Two of these stand at the back of the welded frame inside a guide robot, so we need 600 a year. Each leans forward 10 degrees from a level steel foot rail.

Heights, along its centre line from the foot:
- 56 and 326: cross members, 20 mm square, join the pair on their inner sides.
- 656: a 20 mm square tie meets the front face squarely.
- 121 and 611: M4 spacers for the rear shell, on the back face.
- 394 and 478: M4 screws for a panel with speakers and a fan, on the front face.

Everything is welded except the shell and the panel, which technicians must be able to unscrew many times. Once the frame is closed, no one can reach inside a member.

Someone shoving the robot puts up to 35 N m of bending into the foot. The frame is coated after welding and lives indoors.

Bending at the foot sets the section, and the 20 mm neighbours suggest its width. Square steel tube, 20 x 20 x 2, has a section modulus of 741 mm³ with its rounded corners, so 35 N m gives 47 MPa against a yield of 235. Solid bar would only add weight high up, and a bent channel, open on one side, would twist far more easily.

The tube is sawn 671 long on its centre line, with the foot cut at 10 degrees so that it stands flat on the rail for its weld. The top end lies 5 above the tie, which leaves room for a bead there.

A 2 mm wall is thin for an M4 thread that is used often. I drill 6 mm holes for blind rivet nuts instead: two in the back face and two in the front, each through one wall only. A small countersink lets the nut's head sit flush, so spacers and panel bear on the tube. The nuts go in after coating.

The model, in FreeCAD:

```python
"""Rear upright. y runs up its centre line and +z points out of the back face; the foot lies at y = 3.8, so heights here are 3.8 more than from the foot."""

import math
import FreeCAD as App
import Part
from FreeCAD import Vector

SHEET = 2  # all brackets and shelves
LEAD_IN = 0.5
RIVET_HOLE = 6


def sin(degrees):
    return math.sin(math.radians(degrees))


def cos(degrees):
    return math.cos(math.radians(degrees))


BACK_LEAN = 10
BACK = Vector(0, 224.5, 287)  # back of the rear uprights
BACK_NORMAL = Vector(0, cos(BACK_LEAN), sin(BACK_LEAN))
SHELL_SCREW_VS = (125, 615)
SPEAKER_V = 440
PLATE_Z = 78
PLATE_T = 8
PLATE_TOP = PLATE_Z + PLATE_T
BASE_POST_L = 132
SHELF_POST_L = 57
DECK_POST_L = BASE_POST_L + SHEET + SHELF_POST_L
DECK_Z = PLATE_TOP + DECK_POST_L
DECK_T = 4
DECK_TOP = DECK_Z + DECK_T
TUBE = 20
TUBE_WALL = 2
TUBE_R = 2.5
RAIL = (30, 452, 8)
RAIL_TOP = DECK_TOP + RAIL[2]
REAR_AXIS = BACK - BACK_NORMAL * (TUBE / 2)
REAR_FOOT_V, REAR_TOP_V = (RAIL_TOP - REAR_AXIS.z) / cos(BACK_LEAN), 675
SPEAKER_PANEL_VS = (SPEAKER_V - 42, SPEAKER_V + 42)


def rounded_bar(width, radius, bottom, top):
    bar = Part.makeBox(width, top - bottom, width, Vector(-width / 2, bottom, -width / 2))
    return bar.makeFillet(radius, [e for e in bar.Edges if e.BoundBox.YLength > TUBE])


REAR_UPRIGHT_HOLES = [*((v, RIVET_HOLE, 1) for v in SHELL_SCREW_VS), *((v, RIVET_HOLE, -1) for v in SPEAKER_PANEL_VS)]
foot = REAR_FOOT_V
top = REAR_TOP_V
lean = BACK_LEAN
holes = REAR_UPRIGHT_HOLES

tube = rounded_bar(TUBE, TUBE_R, foot - TUBE, top)
tube = tube.cut(rounded_bar(TUBE - 2 * TUBE_WALL, TUBE_R - TUBE_WALL, foot - TUBE, top))

# leaning cut at the foot
below = Part.makeBox(2 * TUBE, 2 * TUBE, 2 * TUBE, Vector(-TUBE, -2 * TUBE, -TUBE))
below.rotate(Vector(0, 0, 0), Vector(1, 0, 0), lean)
below.translate(Vector(0, foot, 0))
tube = tube.cut(below)

for v, d, wall in holes:
    centre = Vector(0, v, wall * TUBE / 2)
    inward = Vector(0, 0, -wall)
    tube = tube.cut(Part.makeCylinder(d / 2, 2 * TUBE_WALL, centre, inward))
    tube = tube.cut(Part.makeCone(d / 2 + LEAD_IN, d / 2, LEAD_IN, centre, inward))

result = tube.removeSplitter()
Part.show(result)
```
